- Holds a small screen behind the face plate of a voice device, keeps dust off the picture, and closes two sound ducts in the plate's back.
- Datum: centre of the plate's window, seen from behind, mm.
- Window: 29 square, corner radius 0.6.
- Screen: 31.6 wide, 35 high, centre 1.3 below the datum. Its glass lies 0.3 behind the plate.
- Ducts: grooves 2.2 wide with round ends, 4.5 above the datum; the centres of the ends lie 16.3 and 18.5 out on both sides.
- At each duct's outer end a silicone ring, 4.6 across with a 1.5 bore, presses with about 3 N. Sound must pass into it.
- Pockets round the screen and the rings leave 0.2 all round.
- Indoor use; 3,000 a year.

One flat piece can do all three jobs if it is stiff and sticky, so I take black PET film tape, 0.3 thick, with adhesive on both sides. Foam tape would sink into the ducts under the rings.

The frame follows the screen's outline and the 29 window. That leaves 1.3 of bond at the sides, 1.7 at the top and 4.3 at the bottom: 265 mm² for a light panel. The ducts' inner ends reach in to 15.2, so there only 0.7 is stuck to the plate between duct and window.

Two wings, 4.6 wide with round ends, reach out under the rings and roof the ducts. Each has a 2.2 hole at the duct's outer end, as wide as the duct, so it does not choke the sound.  Corners at the screen's edges are rounded 0.5. At the four inner corners, where the wings leave the frame, this is too much: it brings the film within 0.08 of the pocket's sharp corners, and a steel-rule die can stray by more. So I round these four by 0.2, which leaves 0.2 there too.

Everything is a plain outline with three openings, so a steel-rule die cuts it in one stroke.

The part in CadQuery (millimetres):

```python
"""Screen gasket. A frame of stiff film that bonds the screen to the plate; its two wings roof the sound ducts, and bear the microphone gaskets."""

import cadquery as cq

HEIGHT = 48
MID = HEIGHT / 2
EDGE = 0.5
PLAY = 0.2
WINDOW, WINDOW_R = 29, 0.6
MIC_Z = 28.5
SCREEN_W = 31.6
SCREEN_H = 35
SCREEN_Z = 22.7
GASKET_T = 0.3
PORT_X = 18.5
PORT_D = 2.2
MIC_GASKET_D = 4.6

frame = (
    cq.Workplane("XY", origin=(0, SCREEN_Z - MID, 0))
    .rect(SCREEN_W, SCREEN_H)
    .extrude(GASKET_T)
    .edges("|Z")
    .fillet(EDGE)
)
wings = (
    cq.Workplane("XY", origin=(0, MIC_Z - MID, 0))
    .slot2D(2 * PORT_X + MIC_GASKET_D, MIC_GASKET_D)
    .extrude(GASKET_T)
)
ports = (
    cq.Workplane("XY", origin=(0, MIC_Z - MID, 0))
    .pushPoints([(-PORT_X, 0), (PORT_X, 0)])
    .circle(PORT_D / 2)
    .extrude(GASKET_T)
)
window = (
    cq.Workplane("XY")
    .rect(WINDOW, WINDOW)
    .extrude(GASKET_T)
    .edges("|Z")
    .fillet(WINDOW_R)
)

# The inner corners, between wings and frame, are rounded about the pocket's sharp corners, so that PLAY is left there too
inner = cq.selectors.BoxSelector(
    (-SCREEN_W / 2 - PLAY, MIC_Z - MID - MIC_GASKET_D, 0),
    (SCREEN_W / 2 + PLAY, MIC_Z - MID + MIC_GASKET_D, GASKET_T),
)
gasket = (
    frame.union(wings)
    .edges("|Z")
    .edges(inner)
    .fillet(PLAY)
    .cut(ports)
    .cut(window)
)

result = gasket
```
